Design the cylinder in which a foot-driven plunger pumps oil for a chair lift. Heights are from the top face of the iron body it is pressed into.

- Body: 26 mm bore, 18 mm deep; an inlet passage crosses it below −14.5 mm
- Plunger: 19.97 mm, lower end at +3 mm at rest; it pumps over 15.6 mm and travels 18.2 mm. A 4 mm wide groove, open to the pump chamber, has its lower edge at +23 mm at rest
- Stop washer, 13 × 24 mm, must land at +31 mm
- Return spring, 24.5 mm inside, 29.5 mm outside, stands at +28 mm
- Neighbours leave a 15 mm radius

Past the pumping stroke, the groove must let oil out to the surrounding tank. That flow sets the descent of a 26 mm ram: at most 50 mm/s at 3.7 MPa, and 110 mm within 20 s at a tenth of that pressure. Quantity: 10,000 a year.

Plunger and barrel seal by their fit alone, so the 20 mm bore is honed, leaving 0.03 mm. C45 bar is turned in one chucking, and the foot is ground to 26.05 mm for its press fit.

Pressing narrows the bore. It is therefore relieved to 20.5 mm from the foot to 2 mm above the body's face. The foot is 13 mm long and ends above the inlet passage.

At the top, a 24.2 mm step centres the return spring, and its end face stops the washer.

The spill hole is 0.65 mm across, at +6.8 mm. The groove reaches it after 15.9 mm, just past the pumping stroke. At a discharge factor of 0.64 it gives 0.64 × 0.332 × 92,000 / 531 = 37 mm/s, and about 12 mm/s at a tenth of the pressure. A 3 mm counterbore from outside leaves the fine hole only about 0.5 mm long, so it acts as an orifice and is quick to drill.

CAD program (CadQuery, mm):

```python
"""Barrel."""

from math import radians, tan
import cadquery as cq

BARREL_PRESS = 0.05
PLUNGER_D = 20
STEP_D = 24.2
BARREL_D, BARREL_FOOT_D, BARREL_FOOT, BARREL_TOP, BARREL_STEP = 28, 26, 13, 31, 3
SPILL_D, SPILL_Z, SPILL_MOUTH, SPILL_DEPTH = 0.65, 6.8, 3, 2.8
BARREL_RELIEF, RELIEF_TOP = 20.5, 2  # where pressing narrows the bore, it is clear of the plunger

barrel = (
    cq.Workplane("XY", origin=(0, 0, -BARREL_FOOT))
    .circle((BARREL_FOOT_D + BARREL_PRESS) / 2)
    .extrude(BARREL_FOOT)
    .faces(">Z")
    .workplane()
    .circle(BARREL_D / 2)
    .extrude(BARREL_TOP - BARREL_STEP)
    .faces(">Z")
    .workplane()
    .circle(STEP_D / 2)
    .extrude(BARREL_STEP)
    .faces(">Z")
    .workplane()
    .hole(PLUNGER_D)
    .faces("<Z")
    .workplane()
    .hole(BARREL_RELIEF, BARREL_FOOT + RELIEF_TOP)
)
barrel = barrel.faces("<Z").edges(cq.selectors.RadiusNthSelector(-1)).chamfer(0.5)
barrel = barrel.faces(">Z").edges(cq.selectors.RadiusNthSelector(0)).chamfer(0.5)

orifice = cq.Workplane("XZ", origin=(0, 0, SPILL_Z)).circle(SPILL_D / 2).extrude(BARREL_D)
mouth_end = SPILL_DEPTH - BARREL_D / 2
mouth = (
    cq.Workplane("YZ", origin=(0, 0, SPILL_Z))
    .polyline(
        [
            (-BARREL_D, 0),
            (-BARREL_D, SPILL_MOUTH / 2),
            (mouth_end, SPILL_MOUTH / 2),
            (mouth_end + SPILL_MOUTH / 2 / tan(radians(59)), 0),
        ]
    )
    .close()
    .revolve(360, (0, 0, 0), (1, 0, 0))
)

result = barrel.cut(orifice).cut(mouth)
```
